Each end of a tool box's folding handle turns in a socket on the lid, and this part is that socket. Take the flat seat on the lid as height zero and the socket's mouth as length zero: the 6 mm round rod lies with its axis 3.8 mm up, enters at the mouth and ends 17 mm in. It turns through more than a right angle and must not slide out endwise, given that an identical socket faces it at the other end. The handle pulls with 43 N here, mostly away from the lid. The lid is 0.8 mm steel sheet and gets painted with everything in place. 200,000 a year.

The socket is pressed from 1 mm DC01 as a half tunnel standing on a flat plate. The lid closes its underside, so no tube or separate cap is needed.

The tunnel's inside radius is 3.35 mm, which gives the 6 mm rod 0.7 mm of play for paint and bending tolerance. Its outer end is closed by a dome just beyond the rod's end. With two sockets facing each other the handle is captive.

The plate is 37 mm long and 29 mm wide at the mouth, and narrows from the dome on. It is projection welded at three points, two beside the tunnel and one behind its closed end. Three points always stand without rocking, so each gets its share of current and force. The projections are pressed 0.8 mm proud and collapse in the weld, which leaves shallow dimples on top. With the pull right at the mouth, the two beside the tunnel carry the most: 43 × 29 / 23.5 = 53 N together.

CAD program (CadQuery, mm):

```python
"""Bracket. As it lies welded on the lid, or as pressed, standing on its three projections."""

import cadquery as cq

SEAT_DEEP = 0.6
ROD_D = 6
HANDLE_LIFT = 0.2
SOCKET_PLAY = 0.7
BRACKET_T = 1
SOCKET_L = 16
SOCKET_ROOT = 1
BRACKET_SIDE = [(0, 14.5, 2.5), (16, 14.5, 2), (19.5, 9.5, 5), (37, 7, 7.5)]  # x, y, corner radius
DIMPLES, DIMPLE_D, DIMPLE_DEEP = [(5.5, 10), (5.5, -10), (29, 0)], 3, 0.3
PIP_H = 0.8  # weld projections, pressed out under the dimples; they collapse as the bracket is welded
SOCKET_Z = SEAT_DEEP + HANDLE_LIFT + ROD_D / 2


def rounded(corners):
    """Upright prism, centred on z = 0, with its outline through (x, y, corner radius)."""
    prism = (
        cq.Workplane("XY")
        .workplane(offset=-2 * ROD_D)
        .polyline([c[:2] for c in corners])
        .close()
        .extrude(4 * ROD_D)
    )
    for x, y, radius in corners:
        if radius:
            prism = prism.edges(cq.selectors.NearestToPointSelector((x, y, 0))).fillet(radius)
    return prism


def bracket_outline():
    return rounded([(x, -y, r) for x, y, r in BRACKET_SIDE] + BRACKET_SIDE[::-1])


def bracket_form(skin, welded):
    """All that lies under the outer or inner face of a bracket, whose socket is closed at its outer end."""
    radius, top = (ROD_D + SOCKET_PLAY) / 2 + BRACKET_T - skin, BRACKET_T - skin
    socket = (
        cq.Workplane("XY")
        .moveTo(-ROD_D, -radius)
        .lineTo(SOCKET_L, -radius)
        .threePointArc((SOCKET_L + radius, 0), (SOCKET_L, radius))
        .lineTo(-ROD_D, radius)
        .close()
        .extrude(SOCKET_Z + radius)
        .faces(">Z")
        .edges("not <X")
        .fillet(radius - SOCKET_PLAY / 4)
    )
    root = cq.selectors.BoxSelector((0, -ROD_D, top - 0.01), (2 * SOCKET_L, ROD_D, top + 0.01))
    form = (
        cq.Workplane("XY")
        .box(4 * SOCKET_L, 3 * SOCKET_L, ROD_D, centered=(False, True, False))
        .translate((-ROD_D, 0, top - ROD_D))
        .union(socket)
        .edges(root)
        .fillet(SOCKET_ROOT + skin)
    )
    if not (welded and skin):  # dimples above, projections below
        deep = DIMPLE_DEEP if welded else PIP_H
        for x, y in DIMPLES:
            form = form.cut(
                cq.Workplane(obj=cq.Solid.makeCone(DIMPLE_D / 4, DIMPLE_D / 2, deep, cq.Vector(x, y, top - deep)))
            )
    return form


welded = True

result = (
    bracket_form(0, welded)
    .cut(bracket_form(BRACKET_T, welded))
    .intersect(bracket_outline())
)
```
